Rain gets in along the hinge of an electronics box on a mower. Catch it before it reaches the switchgear. 300 a year.

Datum: the hinge's axis, which runs across the box. The box's fixed top ends below that axis, with its underside 6.9 mm down. Behind the axis the lid slopes down at 39°; 13 mm back, its underside is 15.9 mm below the axis. The end walls' inner faces are 307.1 mm to either side of the middle. Each has a 6 mm drain hole, 5 mm behind the axis and 22.1 mm below it. Leads run from about 40 mm below the axis.

The box is welded steel sheet and is painted after welding. The mower may stand on a slope. The only load is water.

Water drips from the gap under the hinge, so the channel reaches to both sides of it: its walls stand about 12 mm ahead of the axis and 12 mm behind.

The front wall rises 20 mm to the underside of the box's top, where it is welded. Nothing can pass ahead of it. The rear wall has to stay under the sloping lid, so it is only 9 mm high and clears the lid by 1.7 mm. Its edge still stands 1 mm above the top of the drain holes, so water leaves through them first.

Alone, the gutter would miss water that clings to the lid's underside, which runs on over the rear wall. So the lid's designer is asked for a bead of sealant along that underside, 3 mm high and 5 mm behind the axis, from which this water drips into the channel. At 8 mm, its drops would land on the rear wall's edge with the mower's nose 30° up. The bead stops 1 mm short of either end wall, because the lid lies on those. It is laid with the lid open, once the box is welded and painted, and sets before the lid is shut.

The floor's upper face is level with the bottom of those holes, so no puddle stays on level ground. With the mower's front low, some water lies against the high front wall until the mower stands level again. At 614.2 mm long the gutter fits from wall to wall, and drains at whichever end is lower. Both ends must be welded to the end walls from outside the channel, without a break, or water runs down between them into the box. It is 1.9 mm S235, laser cut, folded twice, and coated with the box.

CAD program (build123d, mm):

```python
"""Gutter.

x runs to the rear and z up, with y = 0 in the box's middle. The hinge's axis lies at x = 396, z = 532.
"""

import math
from build123d import *

LEFT, RIGHT = SIDES = (-1, 1)
COVER = 1.9
PANEL = 2.66
WALL = 3.42
PLATE = 4.76
BEND_R = {COVER: 2, PANEL: 3, WALL: 4, PLATE: 5}
HULL_Y = 310
DECK_HALF = HULL_Y - 1
BOX_TOP = 527
GUTTER_FRONT = 384
GUTTER_REAR = 408
GUTTER_FLOOR = 505
GUTTER_LIP = 514


def outline(*corners, on=Plane.XZ):
    """A flat face through corners (u, v) or (u, v, radius)."""
    points, edges, ends = [Vector(*c[:2]) for c in corners], [], []
    for k, (corner, here) in enumerate(zip(corners, points)):
        back, ahead = (points[k - 1] - here).normalized(), (points[(k + 1) % len(points)] - here).normalized()
        radius, half = (corner[2] if len(corner) > 2 else 0), math.acos(max(-1, min(1, back.dot(ahead)))) / 2
        ends.append((here + back * (radius / math.tan(half)), here + ahead * (radius / math.tan(half))))
        if radius:
            edges.append(Edge.make_three_point_arc(ends[-1][0], here + (back + ahead).normalized() * (radius / math.sin(half) - radius), ends[-1][1]))
    edges += [Edge.make_line(a[1], b[0]) for a, b in zip(ends, ends[1:] + ends[:1]) if (a[1] - b[0]).length > 1e-6]
    face = Face(Wire.combine(edges)[0])
    return on * (face if face.normal_at().Z > 0 else -face)


def folded(line, t, on, radius=None):
    """The section of a folded sheet, t thick about its middle line."""
    points = [Vector(*p) for p in line]
    ways = [(b - a).normalized() for a, b in zip(points, points[1:])]
    faces = []
    for side in SIDES:
        corners = []
        for here, a, b in zip(points, ways[:1] + ways, ways + ways[-1:]):
            across, turn = Vector(-a.Y - b.Y, a.X + b.X) / (1 + a.dot(b)), a.cross(b).Z * side
            spot = here + across * (side * t / 2)
            corners.append((spot.X, spot.Y, 0 if abs(turn) < 1e-9 else (radius or BEND_R[t]) + t * (turn < 0)))
        faces.append(corners)
    return outline(*faces[0], *reversed(faces[1]), on=on)


floor = GUTTER_FLOOR + COVER / 2
with BuildPart() as gutter:  # it runs from end wall to end wall, and drains through the holes in them
    extrude(folded(((GUTTER_FRONT, BOX_TOP - COVER), (GUTTER_FRONT, floor), (GUTTER_REAR, floor), (GUTTER_REAR, GUTTER_LIP)), COVER, Plane.XZ),
            DECK_HALF - COVER, both=True)

result = gutter.part
```
